Two shoulder straps on a vest must be kept from sliding off the shoulders. Please design the adjustable half of the strap that joins them across the chest.

Datum: the strap's sewn end, on the cloth facing of the right shoulder strap, 110.5 mm from the wearer's middle. The facing's inner edge is 13.5 mm nearer the middle. The buckle is a side-release type for 25 mm webbing. Its plug has two bars, each 3.2 mm wide and thick, with their centres 87.6 and 94.3 mm from the datum and 3.5 mm slots between. The other half of the buckle hangs on a strap of fixed length.

The wearer must be able to let it out by at least 50 mm with the vest on, and it must not creep when pulled hand-tight. It gets sweaty and is washed. 100 a year.

Adjustment by friction needs no sewing at the buckle, so the strap is plain 25 mm webbing, 1 mm thick. It runs 94.3 mm to the plug's inner bar, turns round it and comes back out under the outer bar. There the tight part presses on the tail and stops it from creeping.

The tail is 75 mm long. That covers the 50 mm asked for and still leaves an end to hold. With the turn round the bar, the cut length is 186 mm.

The first 13.5 mm lie on the shoulder strap's facing and give room for the seam. The strip is cut flat, square at both ends. It is polyester, which takes up little sweat, and is cut with a hot knife: that melts the ends shut, where a cold cut would fray in the wash.

CAD program (build123d, mm):

```python
"""Chest strap."""

import math
from build123d import *

FOOT_D = 24
HIP_Z = -545
HIP_TILT = 28
HIP_BACK = 4
HIP_BASE_T = 3.2
HIP_TOP = 36
BELT_DROP = 6
WEB_W, WIDE_WEB, WEB_T, MESH_T, FACING_T, LOOP_R, LOOP_TURN = 25, 38, 1, 1, 0.5, 3, 195
PAD_Y = 20
PAD_T = 15
BELT_T = 6
LINING_T = 0.3
STIFFENER_T = 1.21
STIFFENER_ROWS = [(0, -37, 54), (34, -36, 54), (75, -33, 20)]
BELT_PATH = [(62, 0), (117, 32), (20, 0), (110, 104), (128, 0), (46, 44)]
BELT_ROWS = [(0, -42, 62), (90, -37, 66), (150, -25, 73), (215, -14, 60), (260, -18, 46), (320, -36, 26), (385, -54, 6)]
WAIST_SAG, TAB_AT, TAB_LAP = [(345, -22), (400, -32), (483, -58)], 140, 22
SHOULDER_T = 6
SHOULDER_W = 56
SHOULDER_Z = -88
SHOULDER_PATH = [(14, 0), (85, 90), (27, 0), (119, 90), (104, 0)]
SHOULDER_LINE = [(0, 78), (45, 100), (95, 120), (140, 125), (240, 125), (349, 125)]  # along the strap, and out from the spine
CUFF_T = 6
CUFF_SHELL_T = 1.5
CUFF_SHELL_END = 85
CUFF_STRAP_FROM = 85
TAPE_T = 0.6
CUFF_PATH = [(12, 0), (60, 90), (52, 0), (22, 33), (16, 0)]
CUFF_ROWS = [(0, -60, 54), (50, -58, 54), (100, -18, 56), (162, 6, 56)]
BUCKLES = {WEB_W: (31, 8, 49, 31, 3.5, 3.2, 1.4, 6, 1), WIDE_WEB: (43.5, 8.5, 71, 49, 4, 4, 1.5, 7.5, 2)}


def polar(radius, angle, centre=(0, 0)):
    return centre[0] + radius * math.cos(math.radians(angle)), centre[1] + radius * math.sin(math.radians(angle))


HIP_FLOOR = FOOT_D / 2 / math.cos(math.radians(HIP_BACK)) + HIP_TOP * math.tan(math.radians(HIP_BACK))


def station(path, s, offset=0):
    """Where a path is after s, offset to its left: x, y, heading, and the length of that offset line. It is mirrored for a negative s."""
    here, heading, run, left = (0, 0), 0, 0, abs(s)
    for length, turn in path + [(1000, 0)]:
        step = min(left, length)
        turn *= step / length
        chord = 2 * step / math.radians(turn) * math.sin(math.radians(turn / 2)) if turn else step
        here, heading, run, left = polar(chord, heading + turn / 2, here), heading + turn, run + step - offset * math.radians(turn), left - step
    x, y = polar(offset, heading + 90, here)
    return (x, y, heading, run) if s >= 0 else (-x, y, -heading, -run)


def between(rows, s, column):
    """A smooth curve through one column of rows."""
    k = max(0, min(len(rows) - 2, sum(r[0] <= s for r in rows) - 1))
    rates = [(b[column] - a[column]) / (b[0] - a[0]) for a, b in zip(rows, rows[1:])]
    slopes = [rates[0], *(2 * p * q / (p + q) if p * q > 0 else 0 for p, q in zip(rates, rates[1:])), rates[-1]]
    h = rows[k + 1][0] - rows[k][0]
    t = (s - rows[k][0]) / h
    return (1 + 2 * t) * (1 - t) ** 2 * rows[k][column] + t * (1 - t) ** 2 * h * slopes[k] + t * t * (3 - 2 * t) * rows[k + 1][column] + t * t * (t - 1) * h * slopes[k + 1]


def mirrored_rows(rows):
    return [(-s, *rest) for s, *rest in reversed(rows[1:])] + rows


def band(path, rows, span, offset, thick, inset=0, corner=0, flat=False):
    """Cloth or foam that follows a path in plan, with its width along z; flat gives its blank."""
    knots = [sum(length for length, _ in path[: k + 1]) for k in range(len(path))]
    stops = sorted({*span, span[0] + corner, span[1] - corner, *(s for k in knots for s in (k, -k) if span[0] < s < span[1])})

    def section(s):
        near = max(0, corner - min(s - span[0], span[1] - s))
        shy = inset + corner - math.sqrt(corner**2 - near**2 * 0.9)
        low, high = between(rows, s, 1) + shy, between(rows, s, 2) - shy
        ends = [(station(path, s, offset)[3], o) if flat else station(path, s, o)[:2] for o in (offset - thick / 2, offset + thick / 2)]
        return Wire.make_polygon([(*ends[0], low), (*ends[1], low), (*ends[1], high), (*ends[0], high)])

    pieces = []
    for a, b in zip(stops, stops[1:]):
        sections = [section(a + (b - a) * (1 - math.cos(math.pi * k / 8)) / 2) for k in range(9)]
        if len({round(z, 3) for w in sections for z in (w.bounding_box().min.Z, w.bounding_box().max.Z)}) > 2:
            pieces.append(Solid.make_loft(sections))
            continue
        (xa, ya, ha, _), hb = station(path, a), station(path, b)[2]
        if flat or abs(hb - ha) < 1e-6:
            pieces.append(Solid.make_loft([sections[0], sections[-1]], ruled=True))
        else:
            centre = polar((b - a) / math.radians(hb - ha), ha + 90, (xa, ya))
            pieces.append(Solid.revolve(Face(sections[0]), abs(hb - ha), Axis((*centre, 0), (0, 0, hb - ha))))
    return pieces[0].fuse(*pieces[1:]) if pieces[1:] else pieces[0]


def arc(turn, radius):
    return abs(math.radians(turn)) * radius, turn


def length_of(path):
    return sum(length for length, _ in path)


def webbing(path, width=WEB_W, middle=0, span=None, offset=0):
    return dict(path=path, rows=[(s, middle - width / 2, middle + width / 2) for s in (0, 1)], span=span or (0, length_of(path)), offset=offset, thick=WEB_T)


HIP_TILTED = Pos(0, 0, HIP_Z) * Rot(-HIP_TILT, 0, 0)


def loop(turn=1):
    """Webbing goes round a buckle's bar and closes on itself."""
    over = math.radians(LOOP_TURN - 180)
    return [arc(turn * LOOP_TURN, LOOP_R), ((LOOP_R * (1 + math.cos(over)) - WEB_T - 0.08) / math.sin(over), 0)]


def reeve(turn=1):
    """Webbing goes round the middle bar of an adjuster and out under the end bar, where the standing part pinches its tail."""
    return [arc(turn * 270, LOOP_R), (LOOP_R - 2.5 * WEB_T - 0.08, 0), arc(-turn * 90, 1.5 * WEB_T)]


def bars_apart(width):
    return BUCKLES[width][2] - BUCKLES[width][5]


def bar_pitch(width):
    return BUCKLES[width][4] + BUCKLES[width][5]


BELT_END = BELT_ROWS[-1][0]
WAIST_OFFSET = -MESH_T - WEB_T / 2
WAIST_FRONT = station(BELT_PATH, length_of(BELT_PATH), WAIST_OFFSET)
WAIST_RUN = WAIST_FRONT[0] - bars_apart(WIDE_WEB) / 2 + bar_pitch(WIDE_WEB)
WAIST_PATH = [(length - WAIST_OFFSET * math.radians(turn), turn) for length, turn in BELT_PATH]
WAIST_PATH += [(WAIST_RUN, 0), *reeve(-1), (WAIST_RUN - 4.5, 0), (WAIST_PATH[-1][0] + 1, -WAIST_PATH[-1][1]), (20, 0)]  # with its tails the belt fits 760 to 1200 mm
WAIST_TAIL = [(length_of(WAIST_PATH[:-2]), WAIST_SAG[-1][1]), (length_of(WAIST_PATH), WAIST_SAG[-1][1] + 21)]  # it follows the strap's sag
WAIST_ROWS = [(s, z - WIDE_WEB / 2, z + WIDE_WEB / 2) for s, z in WAIST_SAG + WAIST_TAIL]
TAB_PATH = [(52, 0), *loop(-1)]
SHOULDER_END = length_of(SHOULDER_PATH)
SHOULDER_Y = PAD_Y + PAD_T + FACING_T + SHOULDER_T / 2
STRAP_FRONT = SHOULDER_Y + station(SHOULDER_PATH, SHOULDER_END)[1] + SHOULDER_T / 2 + FACING_T
CHEST_RUN = SHOULDER_LINE[-1][1] - bars_apart(WEB_W) / 2 - WEB_W / 2 - 2
HIP_BASE = HIP_TILTED * Pos(0, HIP_FLOOR + HIP_BASE_T, -BELT_DROP)
TAB_STATION = station(BELT_PATH, TAB_AT, 1.8)
SIDE_FOOT = (HIP_BASE * Pos(*TAB_STATION[:2], between(BELT_ROWS, TAB_AT, 2) - TAB_LAP)).position
SIDE_HEAD = Vector(SHOULDER_LINE[-1][1], STRAP_FRONT - 5.3, SHOULDER_Z + station(SHOULDER_PATH, SHOULDER_END)[0] + TAB_LAP)
LADDER_BARS = 22
SIDE_RUN = (SIDE_HEAD - SIDE_FOOT).length - 2 * TAB_PATH[0][0] - bars_apart(WEB_W) - LADDER_BARS
CUFF_END = length_of(CUFF_PATH)
CUFF_TIP = station(CUFF_PATH, CUFF_END)
CUFF_ARCH = arc(180 - CUFF_TIP[2], (CUFF_TIP[0] - 16) / math.sin(math.radians(CUFF_TIP[2])))
CUFF_LAP = [(length_of(CUFF_PATH[:3]) - CUFF_STRAP_FROM, 0), *CUFF_PATH[3:], CUFF_ARCH, (32, 0)]  # up one wing of the cuff and across its top


def shoulder_rows(side, width):
    return [(s, -side * x - width / 2, -side * x + width / 2) for s, x in SHOULDER_LINE]


def side_strap(tail, splay, turns=0):
    path = [*loop()[::-1], (SIDE_RUN + LADDER_BARS / 2, 0), *reeve(), (10, 0), arc(-15, 20), (tail, 0)]
    start, end = length_of(path[:-1]), length_of(path)
    path += [arc(-180, 6.3 - 0.55 * k) for k in range(2 * turns)]
    return dict(webbing(path), rows=[(s, z - WEB_W / 2, z + WEB_W / 2) for s, z in ((0, 0), (start, 0), ((start + end) / 2, 0.42 * splay), (end, splay), (end + 100, splay))])


BANDS = {
    "belt_pad": dict(path=BELT_PATH, rows=mirrored_rows(BELT_ROWS), span=(-BELT_END, BELT_END), offset=BELT_T / 2, thick=BELT_T, corner=24),
    "belt_mesh": dict(path=BELT_PATH, rows=mirrored_rows(BELT_ROWS), span=(3 - BELT_END, BELT_END - 3), offset=-MESH_T / 2, thick=MESH_T, inset=3, corner=21),
    "belt_loop": webbing(BELT_PATH, WIDE_WEB, span=(185, 285), offset=WAIST_OFFSET),
    "belt_stiffener": dict(path=BELT_PATH, rows=mirrored_rows(STIFFENER_ROWS), span=(-STIFFENER_ROWS[-1][0], STIFFENER_ROWS[-1][0]), offset=STIFFENER_T / 2, thick=STIFFENER_T, corner=12),
    "waist_strap": dict(webbing(WAIST_PATH, span=(WAIST_SAG[0][0], length_of(WAIST_PATH))), rows=WAIST_ROWS),
    "waist_strap_left": dict(webbing(WAIST_PATH, span=(-length_of(WAIST_PATH), -WAIST_SAG[0][0])), rows=[(-s, *edges) for s, *edges in WAIST_ROWS[::-1]]),
    "webbing_tab": webbing(TAB_PATH),
    "side_strap": side_strap(27, 22, 3),
    "side_strap_left": side_strap(120, 45),
    "chest_strap": webbing([(CHEST_RUN + bar_pitch(WEB_W), 0), *reeve(), (75, 0)]),
    "chest_strap_left": webbing([(CHEST_RUN, 0), *loop(1)]),
    "cuff_cover": dict(path=CUFF_PATH, rows=mirrored_rows(CUFF_ROWS), span=(-CUFF_END, CUFF_END), offset=FACING_T / 2, thick=FACING_T, corner=15),
    "cuff_shell": dict(path=CUFF_PATH, rows=mirrored_rows(CUFF_ROWS), span=(-CUFF_SHELL_END, CUFF_SHELL_END), offset=FACING_T + CUFF_SHELL_T / 2, thick=CUFF_SHELL_T, inset=5, corner=20),
    "cuff_pad": dict(path=CUFF_PATH, rows=mirrored_rows(CUFF_ROWS), span=(2 - CUFF_END, CUFF_END - 2), offset=FACING_T + CUFF_T / 2, thick=CUFF_T, inset=2, corner=13),
    "cuff_strap": webbing([*CUFF_LAP, (4, 0), arc(-35, 8), (10, 0), arc(-LOOP_TURN, 2), (7, 0)], WEB_W + 5, offset=-WEB_T / 2),  # its end is hemmed
    "cuff_under_strap": webbing(CUFF_LAP, WEB_W + 5, offset=-WEB_T / 2),
    "loop_tape": dict(webbing(CUFF_LAP, WEB_W, span=(length_of(CUFF_LAP[:1]), length_of(CUFF_LAP)), offset=-WEB_T - TAPE_T / 2), thick=TAPE_T),
    "hook_tape": dict(webbing(CUFF_LAP, WEB_W, span=(length_of(CUFF_LAP[:-1]), length_of(CUFF_LAP)), offset=TAPE_T / 2), thick=TAPE_T),
}
BANDS["belt_lining"] = dict(BANDS["belt_pad"], offset=BELT_T + LINING_T / 2, thick=LINING_T)
BANDS["cuff_lining"] = dict(BANDS["cuff_cover"], offset=FACING_T + CUFF_T + LINING_T / 2, thick=LINING_T)
for hand, name in ((1, ""), (-1, "_left")):
    BANDS["shoulder_pad" + name] = dict(path=SHOULDER_PATH, rows=shoulder_rows(hand, SHOULDER_W), span=(0, SHOULDER_END), offset=0, thick=SHOULDER_T, corner=12)
    BANDS["shoulder_facing" + name] = dict(BANDS["shoulder_pad" + name], offset=-(SHOULDER_T + FACING_T) / 2, thick=FACING_T)
    BANDS["shoulder_lining" + name] = dict(BANDS["shoulder_pad" + name], offset=(SHOULDER_T + LINING_T) / 2, thick=LINING_T)
    BANDS["shoulder_webbing" + name] = dict(path=SHOULDER_PATH, rows=shoulder_rows(hand, WEB_W), span=(30, SHOULDER_END - 30), offset=-(SHOULDER_T + WEB_T) / 2 - FACING_T, thick=WEB_T)
flat = False
name = "chest_strap"
flat = flat

with BuildPart() as piece:
    add(band(**BANDS[name], flat=flat))

result = piece.part
```
